On a tool storage wheel, a holder is pushed radially into its pocket and must be caught, held without play and kept from turning. This part does that. Datum: the holder's axis, x outward from the wheel's centre, which is at x = -315.

- Holder flange: 63.55 mm across, 15.9 mm thick, resting on a fixed seat below. Its inner drive slot is 16.1 mm wide, with its floor at x = -25.
- The part is clamped on a 13.9 mm thick rim that ends at x = -40, by two M6 screws at x = -56, y = ±23. A spring plate on top must lie level with the flange's upper face; it adds about a quarter of the spring force.
- A round shoulder on the rim, radius 250 mm about the wheel's centre and 1 mm high, is there to locate it.
- Neighbouring pockets at 15° on both sides; guard at x = 95.
- Changer: 180 N at most, in or out; holders arrive up to 0.8 mm high.
- Slot direction within 0.25°. Can be released by hand.
- One million cycles in coolant mist. 3,600 a year.

Rim and flange heights leave 2 mm, so that is the thickness. The leaf is laser cut from hard 301 stainless strip, which needs no coating on edges that rub at every change, and is then formed with one 10 mm bend radius.

An open ring of 63.8 mm surrounds the flange. Beyond its widest place the ring closes to two noses about 54 mm apart. Both sides of each nose are ground to a 55° bevel, so the flange lifts them going in and coming out, and no release device is needed. The arms beside the ring are 8.7 mm wide, all that the neighbours leave after a 1 mm slit.

A 0.6° set just beyond the rim presses the noses onto the seated flange. The fingers are creased 10° away to take in a high holder, and their curled tips give a hand hold.

The tongue is 15.9 mm wide and stops 0.4 mm off the slot's floor; its play allows 0.19°. The root is cut to the shoulder's 250 mm radius.

CAD program (build123d, mm):

```python
"""Latch leaf, drawn upside down: +z points down to the rim and the holder's seat, and z = 0 is the upper face, under the spring plate."""

from collections import namedtuple
from math import radians, sqrt, tan
from build123d import *

POCKETS = 24
PITCH = 360 / POCKETS
POCKET_R = 315  # to the holder's axis
FLANGE_D = 63.55
DRIVE_SLOT_W, DRIVE_SLOT_FLOOR = 16.1, 25  # the shallower of the two
ROOT = -65
SLIT = 1  # between neighbours
SCREW_X, SCREW_Y, SCREW_HOLE = -56, 23, 6.2
CORNER = 1.5
SHOULDER_R = POCKET_R + ROOT
SET_X, SET_ANGLE = -39, 0.6
LEAF_T, LEAF_BEND_R = 2, 10  # one radius for all its bends
RING_R = (FLANGE_D + 0.25) / 2  # the set's bend brings its back, which is the holder's stop, up to the flange
NOSE_ARC_R, NOSE_ARC, NOSE_R = 26, 37, 5  # the ring closes in toward each nose, which reaches 0.6 over the seated flange
BEVEL_ANGLE, BEVEL_LAND, BEVEL_RUN_OUT = 55, 0.3, 6  # ramps on both sides of the noses
RAMP_X, RAMP_ANGLE = 22, 10  # the fingers open the mouth to a high holder
FINGER_END, FINGER_Y = 39.5, 33  # without the length of the creases
CURL_ANGLE, CURL_LEG = 64, 2.5
KEY_W, KEY_X = DRIVE_SLOT_W - 0.2, -DRIVE_SLOT_FLOOR - 0.5  # tongue in the holder's drive slot
KEY_LEAD, KEY_TAPER, KEY_RELIEF = 2, 1, 3
SCREW_SPOTS = [(SCREW_X, -SCREW_Y), (SCREW_X, SCREW_Y)]


def side(x):
    """Half the width that a pocket has at x."""
    return (POCKET_R + x) * tan(radians(PITCH / 2)) - SLIT / 2


Lip = namedtuple("Lip", "start end angle radius leg taper corner")
CURL_IN = Vector(FINGER_END + (side(FINGER_END) - FINGER_Y) * tan(radians(PITCH / 2)), FINGER_Y)
CURL_OUT = Vector(FINGER_END, side(FINGER_END))
LEAF_LIPS = [
    Lip(CURL_IN, CURL_OUT, CURL_ANGLE, LEAF_BEND_R, CURL_LEG, 0, CORNER),
    Lip((CURL_OUT.X, -CURL_OUT.Y), (CURL_IN.X, -CURL_IN.Y), CURL_ANGLE, LEAF_BEND_R, CURL_LEG, 0, CORNER),
]
Crease = namedtuple("Crease", "x angle radius")
LEAF_RAMP = Crease(RAMP_X, -RAMP_ANGLE, LEAF_BEND_R)
LEAF_SET = Crease(SET_X, SET_ANGLE, LEAF_BEND_R)


def bend_axis(bend, thickness, x=0):
    up = bend.angle > 0
    return Axis((x, 0, thickness + bend.radius if up else -bend.radius), (0, -1 if up else 1, 0))


def creased(plate, crease, thickness):
    across, hinge = Plane.YZ.offset(crease.x), bend_axis(crease, thickness, crease.x)
    with BuildPart() as bent:
        split(plate, across, Keep.BOTTOM)
        revolve(bent.faces().group_by(Axis.X)[-1], hinge, abs(crease.angle))
        add(split(plate, across, Keep.TOP, Mode.PRIVATE).rotate(hinge, abs(crease.angle)))
    return bent.part


def lip_root(lip):
    """The plane at the middle of the lip's edge, with x pointing out of the plate, and the edge's length."""
    start, end = Vector(lip.start), Vector(lip.end)
    return Plane((start + end) / 2, x_dir=(end - start).cross(Vector(0, 0, 1)), z_dir=(0, 0, 1)), (end - start).length


def lip_leg(lip):
    """Outline of the straight part beyond the bend."""
    half = lip_root(lip)[1] / 2
    with BuildSketch() as leg:
        Polygon((0, -half), (lip.leg, lip.taper - half), (lip.leg, half - lip.taper), (0, half), align=None)
        fillet(leg.vertices().group_by(Axis.X)[-1], lip.corner)
    return leg.sketch


def bent_lip(lip, thickness):
    root, width = lip_root(lip)
    hinge = bend_axis(lip, thickness)
    with BuildPart() as bent:
        with BuildSketch(Plane.YZ):
            Rectangle(width, thickness, align=(Align.CENTER, Align.MIN))
        revolve(axis=hinge, revolution_arc=abs(lip.angle))
        add(Solid.extrude(lip_leg(lip).face(), (0, 0, thickness)).rotate(hinge, abs(lip.angle)))
    return root.location * bent.part


def nose_line():
    """From the ring's widest place, over the nose, to the end of the finger."""
    with BuildLine() as nose:
        arc = JernArc((0, RING_R), (1, 0), NOSE_ARC_R, -NOSE_ARC)
        Line(arc @ 1, CURL_IN)
        fillet(nose.vertices().sort_by(Axis.Y)[0], NOSE_R)
    return nose.line


def leaf_outline():
    """Its ring reaches past the flange's widest place; the key stands in its back, and its root fits the disc's shoulder."""
    flank, relief, back = KEY_W / 2, KEY_W / 2 + KEY_RELIEF, ROOT - 5
    ring_end = (-sqrt(RING_R**2 - relief**2), relief)
    with BuildSketch() as plate:
        with BuildLine():
            add(nose_line())
            Polyline(CURL_IN, CURL_OUT, (back, side(back)), (back, 0), (KEY_X, 0),
                     (KEY_X, flank - KEY_TAPER), (KEY_X - KEY_LEAD, flank), (-RING_R, flank))
            TangentArc((-RING_R, flank), (-RING_R, relief), tangent=(-1, 0))
            Line((-RING_R, relief), ring_end)
            RadiusArc(ring_end, (0, RING_R), RING_R)
        make_face()
        mirror(about=Plane.XZ)
        with Locations((-POCKET_R, 0)):
            Circle(SHOULDER_R, mode=Mode.SUBTRACT)
        fillet(plate.vertices().group_by(Axis.X)[0], CORNER)
        with Locations(*SCREW_SPOTS):
            Circle(SCREW_HOLE / 2, mode=Mode.SUBTRACT)
    return plate.sketch


def leaf_mouth():
    """The room between the noses; the bevels rise from its edge, and run out at its round corners."""
    with BuildSketch() as mouth:
        with BuildLine():
            add(nose_line())
            Polyline(CURL_IN, (CURL_IN.X, 0), (0, 0), (0, RING_R))
        make_face()
        mirror(about=Plane.XZ)
        corners = mouth.vertices().group_by(Axis.X)
        fillet(corners[0] + corners[-1], BEVEL_RUN_OUT)
    return mouth.sketch


with BuildPart() as leaf:
    extrude(leaf_outline(), LEAF_T, dir=(0, 0, 1))
    extrude(Pos(0, 0, BEVEL_LAND) * leaf_mouth(), LEAF_T, dir=(0, 0, 1), taper=BEVEL_ANGLE - 90, mode=Mode.SUBTRACT)
    add([bent_lip(lip, LEAF_T) for lip in LEAF_LIPS])

result = creased(creased(leaf.part, LEAF_RAMP, LEAF_T), LEAF_SET, LEAF_T)
```
